Lower half of a slide-in battery case for a small drone; 60,000 a year. The case must protect a soft pouch cell from fingers and knocks.

Datum: middle of the case's front edge, on its underside; y rearward, z up.

- Drone: channel 33.4 mm wide with flat rails underneath. Beyond y 78 the case stands in the open, where fingers pull it.
- Upper half: an ABS shell, 32.8 x 86 mm, that meets this one at z 8.6 and is never opened again.
- Cell: 30 x 52 x 10 mm, 33 g, centred on y 40, held to the floor by a strip of adhesive tape.
- Blade socket: 12 wide, 6.5 long, 5.4 high, its front at y 1.3 and underside at z 3, glued in. The drone's two blades, 0.6 thick and 3 high, enter at x ±3.5, z 5.8.
- Charging board: 27 x 13 x 0.8 mm, centred on y 78.2, underside at z 4.4, with 1.6 mm holes at x ±11.3, y 74. Its USB-C mouth, 8.94 x 3.26 mm, faces rearward at z 6.85.

Everything in the case is dropped in from above, so the tray is an open tub with a seat for each item. It is moulded in ABS with 1 mm walls, parted at its rim, and welds to the upper half by ultrasound. A flat rim would not weld reliably, so pointed ridges 0.3 mm high and 0.6 mm wide run along its middle and melt into the seam. They stop short of the corners, as the case needn't be sealed, and leave the middle 14 mm of the tail free: there the upper half has a latch, which comes down on the rim when it is pressed.

Low fences at both ends of the cell leave 0.5 mm each and, with the tape that holds it down behind them, keep its 33 g from sliding when the drone stops hard. The blade socket rests on two ribs, with a wall behind it that takes the push of the blades. The wall ends 1.4 mm below the blades' middle, so the glue must keep the socket from tipping. Slots for the blades run down from the rim, and so does the USB opening, 9.6 mm wide. Open at the top, they need no side cores.

Four round seats carry the charging board. Two of them continue as 1.4 mm pins through its holes, which locate it against the pull of a charging cable. Small tabs inside the rim line up the upper half. Three ridges under the tail, 0.6 mm high, give the finger a grip and lie outside the drone.

The part in build123d (millimetres):

```python
"""Battery tray. The middle of its front edge, on the underside, lies at y -19, z 15.4."""

import math
from build123d import *

WALL = 1.2
DRAFT = 0.7
SHUT_DRAFT = 3  # the edges of windows at which the mould's halves shut on each other
THIN_BOARD = 0.8
PACK_X, PACK_Y, PACK_Z, PACK_SEAM, PACK_WALL = 16.4, (-19, 67), (15.4, 30), 24, 1
PACK_KEY = 3  # the lid's long edges are bevelled, and the tail's window with them: the pack enters one way up only
GRIP_RIDGES, GRIP_RISE = (61.2, 63.2, 65.2), 0.6
CELL_SIZE, CELL_Y = (30, 52, 10), 21
CHARGE_BOARD_AT = (0, PACK_Y[1] - 7.8, 19.8)
CHARGE_BOARD_PINS = [(-11.3, -4.2), (11.3, -4.2)]
USB_WINDOW, USB_RISE = (9.6, 3.9), 1.65  # for a USB-C receptacle, 8.94 x 3.26
PACK_SOCKET_SIZE, PACK_SOCKET_AT = (12, 6.5, 5.4), (0, PACK_Y[0] + 1.3, 18.4)
BLADE_X = 3.5
BLADE_Z = 21.2
WELD_RISE = 0.3  # the ridges that melt when the lid is welded on


def tan(degrees):
    return math.tan(math.radians(degrees))


def outline(points, blend=0):
    """A closed wire through points in space; blend is how far each corner is rounded off."""
    points = [Vector(p) for p in points]
    blends = blend if isinstance(blend, (list, tuple)) else [blend] * len(points)
    corners = []
    for k, (p, b) in enumerate(zip(points, blends)):
        ways = points[k - 1] - p, points[(k + 1) % len(points)] - p
        corners.append([p + w.normalized() * min(b, 0.45 * w.length) for w in ways])
    edges = []
    for k, (p, b) in enumerate(zip(points, blends)):
        if b:
            edges.append(Edge.make_bezier(corners[k][0], p, corners[k][1]))
        edges.append(Edge.make_line(corners[k][1], corners[(k + 1) % len(points)][0]))
    return Wire(edges)


def inward(points):
    """For each corner of a flat polygon, the step that moves both its sides in by 1."""
    pairs = list(zip(points, [*points[1:], points[0]]))
    hand = math.copysign(1, sum(a[0] * b[1] - a[1] * b[0] for a, b in pairs))
    normals = [Vector(a[1] - b[1], b[0] - a[0]).normalized() * hand for a, b in pairs]
    return [(normals[k - 1] + n) / (1 + normals[k - 1].dot(n)) for k, n in enumerate(normals)]


def inset(points, by):
    return [(p[0] + by * s.X, p[1] + by * s.Y) for p, s in zip(points, inward(points))]


def prism(points, root, tip, draft=DRAFT, blend=0):
    """A drafted prism along z: the outline holds at its tip and grows toward its root."""
    grown = inset(points, -abs(tip - root) * tan(draft))
    return Solid.make_loft([outline([(*p, z) for p in ring], blend) for ring, z in ((grown, root), (points, tip))], ruled=True)


def oblong(x0, x1, y0, y1):
    return [(x0, y0), (x1, y0), (x1, y1), (x0, y1)]


def less(size, by):
    return [s - 2 * by for s in size]


def rib(x0, x1, y0, y1, root, tip, draft=DRAFT):
    return prism(oblong(x0, x1, y0, y1), root, tip, draft)


def peg(x, y, root, tip, d, draft=DRAFT):
    """A drafted post or core pin along z, d across at its tip."""
    height, plane = abs(tip - root), Plane((x, y, root), z_dir=(0, 0, tip - root))
    return Solid.make_cone(d / 2 + height * tan(draft), d / 2, height, plane) if draft else Solid.make_cylinder(d / 2, height, plane)


def across(points, axis, reach=200):
    """A profile drawn through everything along "x" (points are y, z) or "y" (points are x, z)."""
    ring = [(-reach, *p) if axis == "x" else (p[0], -reach, p[1]) for p in points]
    return Solid.extrude(Face(outline(ring)), (2 * reach, 0, 0) if axis == "x" else (0, 2 * reach, 0))


def paired(*solids):
    return [*solids, *(s.mirror(Plane.YZ) for s in solids)]


def creases(solid, where, hollow=False):
    """The edges at which two faces meet in a ridge, or with hollow in a valley; where chooses them by their middles, taken on the left side."""
    normals = {}
    for face in solid.faces():
        for edge in face.edges().filter_by(lambda edge: where(abs((edge @ 0.5).X), (edge @ 0.5).Y, (edge @ 0.5).Z)):
            normals.setdefault(edge, []).append(face.normal_at(edge @ 0.5))
    sharp = {edge: pair for edge, pair in normals.items() if len(pair) == 2 and pair[0].get_angle(pair[1]) > 20}
    return [edge for edge, (a, b) in sharp.items() if solid.is_inside(edge @ 0.5 + (a - b).normalized() * 0.05) == hollow]


def pack_bevels(grow=0.0):
    """The two corners that the battery's lid lacks."""
    x, z = PACK_X - PACK_KEY + grow * math.sqrt(2), PACK_Z[1]
    return paired(across([(x - 2, z + 2), (x + 7, z + 2), (x + 7, z - 7)], "y"))


def tub(size, y, rim, floor, corner, edge, draft=1.5, finish=fillet):
    """A drafted body with rounded corners, size at its rim and a rounded or chamfered edge round its floor."""
    with BuildPart(mode=Mode.PRIVATE) as body:
        with BuildSketch(Plane.XY.offset(rim)):
            with Locations((0, y)):
                RectangleRounded(*size, corner)
        extrude(amount=floor - rim, taper=draft)
        if edge:
            finish(body.edges().group_by(Axis.Z)[-1 if floor > rim else 0], edge)
    return body.part


def pack_skin(floor, wall=0.0):
    size = less((2 * PACK_X, PACK_Y[1] - PACK_Y[0]), wall)
    skin = tub(size, sum(PACK_Y) / 2, PACK_SEAM, floor + math.copysign(wall, PACK_SEAM - floor), 2.6 - wall, 1.3 - wall / 2, DRAFT)
    if floor < PACK_SEAM:
        return skin
    skin = skin.cut(*pack_bevels(-wall))
    return skin.fillet(1.5 * PACK_WALL - wall, creases(skin, lambda x, y, z: z > PACK_SEAM + 1))


def grip_ridges(face, half):
    """Across the pack's tail, for the thumb above and the finger below."""
    way = math.copysign(1, face - PACK_SEAM)
    root, tip = face - way * 0.1, face + way * GRIP_RISE
    return [across([(y - 0.5, root), (y - 0.3, tip), (y + 0.3, tip), (y + 0.5, root)], "x", half) for y in GRIP_RIDGES]


def charge_pins():
    return [(CHARGE_BOARD_AT[0] + x, CHARGE_BOARD_AT[1] + y) for x, y in CHARGE_BOARD_PINS]


def usb_notch():
    width, height = USB_WINDOW
    return rib(-width / 2, width / 2, PACK_Y[1] - 1.3, PACK_Y[1] + 1, PACK_SEAM + 1, CHARGE_BOARD_AT[2] + THIN_BOARD + USB_RISE - height / 2, SHUT_DRAFT)


def weld_ridges():
    """Pointed ridges along the middle of the rim; at the tail they keep clear of the lid's latch."""
    def profile(middle):
        half, root = WELD_RISE + 0.1, PACK_SEAM - 0.1
        return [(middle - half, root), (middle, PACK_SEAM + WELD_RISE), (middle + half, root)]
    front, tail = PACK_Y[0] + PACK_WALL / 2, PACK_Y[1] - PACK_WALL / 2
    side = Pos(Y=sum(PACK_Y) / 2) * across(profile(PACK_X - PACK_WALL / 2), "y", 40)
    return [across(profile(front), "x", 13.5), *paired(side, Pos(X=10.3) * across(profile(tail), "x", 3.2))]


def blade_slots():
    return paired(rib(BLADE_X - 0.6, BLADE_X + 0.6, PACK_Y[0] - 1, PACK_Y[0] + 1.3, PACK_SEAM + 1, BLADE_Z - 2, SHUT_DRAFT))


floor, board_z = PACK_Z[0] + 0.5, CHARGE_BOARD_AT[2]
with BuildPart() as tray:
    add(pack_skin(PACK_Z[0]))
    add(pack_skin(PACK_Z[0], PACK_WALL), mode=Mode.SUBTRACT)
    # Seats and pins for the charging board, fences for the cell, a cradle for the blade socket, tabs that line up the lid
    add([*(peg(x, CHARGE_BOARD_AT[1] + s * y, floor, board_z, 3) for x, y in CHARGE_BOARD_PINS for s in (1, -1)),
         *(peg(x, y, board_z, board_z + THIN_BOARD + 0.8, 1.4, 0) for x, y in charge_pins())])
    add([rib(-9, 9, CELL_Y + s * (CELL_SIZE[1] / 2 + 0.5), CELL_Y + s * (CELL_SIZE[1] / 2 + 1.5), floor, floor + 3) for s in (1, -1)])
    back, seat = PACK_SOCKET_AT[1] + PACK_SOCKET_SIZE[1] + 0.05, PACK_SOCKET_AT[2]
    add([rib(-6, 6, back, back + WALL, floor, seat + 1.4), *paired(rib(4.6, 5.8, PACK_Y[0] + 0.6, back + 0.5, floor, seat))])
    add(paired(rib(PACK_X - 2.3, PACK_X - 1.1, -13, -11, PACK_SEAM - 0.2, PACK_SEAM + 1.2), rib(PACK_X - 2.3, PACK_X - 0.6, -13, -11, floor + 0.3, PACK_SEAM)))
    add([*grip_ridges(PACK_Z[0], 9), *weld_ridges()])
    add([usb_notch(), *blade_slots()], mode=Mode.SUBTRACT)

result = tray.part
```
